This part closes the gap between a centrifuge's fixed bowl and the motor standing through its floor, so that spilt samples stay in the bowl. Heights are from the top of the bowl's floor, radii from the motor axis.

- Bowl floor: 1 mm stainless sheet with a 124 mm hole.
- Motor: 100 mm in diameter, with a groove 1.2 mm deep from height 0 to 2 mm.
- The motor sways up to 3 mm sideways in any direction.
- A cover on the motor hangs above. Its inside falls from 24 mm high at radius 34 to 9 mm high at radius 62, then a skirt drops to 5 mm.
- Below the floor there is room down to −8 mm.
- It goes in from above, without tools or adhesive.
- It meets water, detergent and 70% ethanol at 2 to 40 °C.
- We need 2,000 a year.

A flexible ring that grips both neighbours needs no clamps. EPDM stands water, detergent and ethanol, and compression moulding allows the small undercuts that do the gripping.

The section is an upturned fold with 1.5 mm walls, rising 9 mm above the floor. Its two legs stand 6.8 mm apart, so the motor can move 3 mm by bending them rather than stretching the rubber. At full sway the cover's skirt presses up to 0.5 mm into the soft outer leg. Outer and inner radii of 4 and 2.5 mm keep the wall even round the bends.

The inner sleeve is 99.4 mm in diameter, a light grip on the 100 mm motor, and a 0.8 mm bead sits in the groove. At the bowl, a slot takes the 1 mm floor. A lip laps 5.5 mm over the top and a barb catches 0.8 mm underneath. The barb's sloping underside lets the boot be pushed in from above.

To seal at the bowl, the slot is 0.7 mm high on the 1 mm floor, and its bottom is 125 mm in diameter in the 124 mm hole. That squeezes the rubber by 0.3 mm in height and 0.5 mm in radius. With a slot just as high as the floor is thick and just as wide as the hole, nothing would press rubber on steel and a standing spill could seep through. The barb is 126.6 mm across, so it gives 1.3 mm all round on its way through the hole. Once in, the hole pushes the outer leg inward by up to 0.5 mm and the motor pushes the inner one outward by 0.3 mm, which leaves at least 6 mm between the legs for the 3 mm of sway.

The model, in FreeCAD:

```python
"""Motor boot. Its bead lies in a groove of the motor, its rim laps the hole in the bowl's floor (z = 0), and the fold between lets the motor sway."""

import FreeCAD as App
import Part
from FreeCAD import Vector

BOWL_T = 1
BOWL_HOLE_R = 62
MOTOR_R = 50


def turned(*points, rounds=()):
    """A solid of revolution about z through (r, z) points; rounds: (index, radius)."""
    section = Part.makePolygon([Vector(r, 0, z) for r, z in points + points[:1]])
    solid = Part.Face(section).revolve(Vector(0, 0, 0), Vector(0, 0, 1), 360)
    for index, radius in rounds:
        r, z = points[index]
        corner = [e for e in solid.Edges if isinstance(e.Curve, Part.Circle)
                  and abs(e.Curve.Radius - r) < 1e-4 and abs(e.Curve.Center.z - z) < 1e-4]
        solid = solid.makeFillet(radius, corner)
    return solid


a, b, t, fold = MOTOR_R - 0.3, BOWL_HOLE_R, 1.5, 9
seat, slot = b + 0.5, BOWL_T - 0.3  # wider than the hole and lower than the floor is thick, so that the rubber presses on the steel

result = turned((a, fold), (a, 2), (a - 0.8, 2), (a - 0.8, 0), (a, 0), (a, -5), (a + t, -5), (a + t, fold - t), (b - 2.5 - t, fold - t), (b - 2.5 - t, -5), (b - 1.5, -5),
              (seat + 0.8, -slot), (seat, -slot), (seat, 0), (b + 6, 0), (b + 6, 1), (b + 4, 2), (b - 2.5, 2), (b - 2.5, fold), rounds=[(0, 4), (7, 2.5), (8, 2.5), (18, 4)])
Part.show(result)
```
